The loose door of a hand-carried reticle pod is hollow from below; this part shuts it and sets the closed pod's 45 N on an opener's three registration pins, about 24 N of it on the rear one. Measured from the door's centre and the tops of the pins' collars (z = 0), the pins stand at (±76.2, -76) and (0, 80) mm, with 12 mm collars and 6.35 mm noses that radial slots in the door centre; the door's body, 204 × 206 mm with 10 mm corners, starts at z = 3 mm, has four 62 mm square hollows at (±35, ±35) and sits in a shell recess of 205 × 207 mm, whose keys pass at z = 4.3 mm and above. Filters in the two rear hollows must breathe downward at up to 245 cm³/s each, in an ISO class 5 room at 18 to 25 °C, with deionised water for wiping and static drained to the pins; 100 are needed a year.

The pod stands on this plate, and air and pins have to pass through it. I mill it from dissipative polycarbonate sheet, which drains charge into the collars and needs no tool at 100 a year. It fills the 3 mm between collars and door, and follows the door's outline.

The pin windows are 7.5 mm wide and radial. That leaves about 0.6 mm each side of a nose, so the door's own slots do the centring. With the windows' edges broken by 0.5 mm, each collar still bears on 113 - 74 = 39 mm², and the rear pin's 24 N presses there with only 0.6 MPa.

A 10 mm vent opens under each rear hollow. At 245 cm³/s the air moves at 3.1 m/s, a dynamic pressure of about 6 Pa.

Five M3 screws go where the door is solid: one where its ribs cross, four at (±88, ±88). Their heads are countersunk 1.7 mm deep, so nothing stands proud of the underside.

The model, in CadQuery:

```python
"""Door plate. Shuts the door's hollows and key pockets from below, and rests on the collars of the registration pins."""

import math
import cadquery as cq

REG_X, REG_FRONT, REG_REAR = 76.2, 76, 80  # 150 mm SMIF port: two pins 152.4 apart and one midway
REG_PINS = [(-REG_X, -REG_FRONT), (REG_X, -REG_FRONT), (0, REG_REAR)]
REG_SLOT_L = 2
REG_WINDOW = 7.5
DOOR_W = 204
DOOR_D = 206
DOOR_R = 10
DOOR_PLATE_T = 3
DOOR_CELL = 62
DOOR_RIB = 8
DOOR_CELLS = [(sx * (DOOR_CELL + DOOR_RIB) / 2, sy * (DOOR_CELL + DOOR_RIB) / 2) for sx in (-1, 1) for sy in (-1, 1)]
FILTERS = [(x, y) for x, y in DOOR_CELLS if y > 0]
VENT_D, VENT_ASIDE = 10, 20  # near the rim, where a bulging filter can't shut it
VENTS = [(x, y + VENT_ASIDE) for x, y in FILTERS]
PLATE_SCREWS = [(0, 0)] + [(sx * 88, sy * 88) for sx in (-1, 1) for sy in (-1, 1)]
CLEAR = {2.5: 2.9, 3: 3.4, 4: 4.5, 5: 5.5, 6: 6.6}
SINK = 2.24  # ISO 10642 head, in diameters
EDGE = 0.5


def registration_slots(width, height):
    """Three radial windows, which pass the noses of the registration pins with play; the door's own slots do the centring."""
    slots = cq.Workplane("XY")
    for x, y in REG_PINS:
        angle = math.degrees(math.atan2(y, x))
        slots = slots.pushPoints([(x, y)]).slot2D(REG_SLOT_L + width, width, angle).extrude(height)
    return slots


plate = (
    cq.Workplane("XY")
    .rect(DOOR_W, DOOR_D)
    .extrude(DOOR_PLATE_T)
    .edges("|Z")
    .fillet(DOOR_R)
    .faces(">Z")
    .edges()
    .chamfer(EDGE)
    .cut(registration_slots(REG_WINDOW, DOOR_PLATE_T))
    .faces("<Z")
    .edges()
    .chamfer(EDGE)
)
plate = plate.faces(">Z").workplane(origin=(0, 0, 0)).pushPoints(VENTS).hole(VENT_D)
plate = (
    plate.faces("<Z")
    .workplane(origin=(0, 0, 0))
    .pushPoints(PLATE_SCREWS)
    .cskHole(CLEAR[3], 3 * SINK, 90)
)

result = plate
```
